Four of these carry the upper body of a delivery robot above its base: 12,000 a year.

- Lower neighbour: a 3.4 mm aluminium deck with 7 mm holes. An M6 × 12 screw comes up through it.
- Upper neighbour: a 4.8 mm aluminium plate with 6.6 mm holes. An M6 × 16 screw comes down through it.
- The facing surfaces of deck and plate lie 39 mm apart and must stay parallel.
- The four stand in a rectangle, 344 mm across and 150 mm along the robot.
- Load on each: about 100 N of body and goods, plus 152 N up or down when someone pushes the top of the robot with 60 N.
- Indoors, behind covers. It must be possible to hold it still while the screws are tightened.

Strength hardly matters here. A 12.7 mm hexagon with an M6 hole has about 111 mm² of steel, so 252 N makes 2.3 MPa. What sets the size is seating and handling. The hexagon leaves at least 3.3 mm of wall round the thread, covers the deck's 7 mm hole with a proper face, and takes a spanner while the screws go in.

I cut it from hexagon bar in free-cutting steel, faced to 39 mm and tapped at both ends on a lathe, then zinc-plated. Facing both ends keeps the plates parallel, and the flats need no machining.

Each thread is 14 mm deep. The lower screw enters by 12 − 3.4 = 8.6 mm and the upper by 16 − 4.8 = 11.2 mm, so neither bottoms. Between the threads lie 11 mm. The tap drill runs on into them by 3 to 5 mm from each end, so little of that stays solid. Even if the two holes meet, a 5 mm bore leaves more steel there than the threads do.

CAD program (build123d, mm):

```python
"""Post."""

import math
from collections import namedtuple
from build123d import *

Z = Vector(0, 0, 1)
WALL = 3
SLOT_TOP = 251
DECK_TOP = 215
PILLAR_AF = 12.7
END_THREAD = 14  # depth of the M6 thread in each end
FLOOR_Z = SLOT_TOP + WALL


def tan(degrees):
    return math.tan(math.radians(degrees))


def cone(at, way, d, length, draft=0):
    """A round post from at along way, widening by draft on each side."""
    plane = Plane(origin=at, z_dir=way)
    if not draft:
        return Solid.make_cylinder(d / 2, length, plane)
    return Solid.make_cone(d / 2, d / 2 + length * tan(draft), length, plane)


def hexagon(flats, z0, z1):
    with BuildPart() as part:
        with BuildSketch(Plane.XY.offset(z0)):
            RegularPolygon(flats / 2, 6, major_radius=False)
        extrude(amount=z1 - z0)
    return part.part


JigHole = namedtuple("JigHole", "at along d depth through tapped lead_in", defaults=(True, True, 0))


def drilled(holes):
    mouths = [cone(hole.at, hole.along, hole.d + 2 * hole.lead_in, 2 * hole.lead_in, -45) for hole in holes if hole.lead_in]
    points = [cone(hole.along * hole.depth + hole.at, hole.along, hole.d - 0.2, 0.28 * hole.d, -59) for hole in holes if not (hole.through or hole.tapped)]
    return [cone(hole.at, hole.along, hole.d, hole.depth) for hole in holes] + mouths + points


POST_L = FLOOR_Z - DECK_TOP


def end_holes(length):
    return [JigHole((0, 0, 0), Z, 6, END_THREAD, False), JigHole((0, 0, length), -Z, 6, END_THREAD, False)]


length = POST_L

with BuildPart() as spacer:
    add(hexagon(PILLAR_AF, 0, length))
    add(drilled(end_holes(length)), mode=Mode.SUBTRACT)

result = spacer.part
```
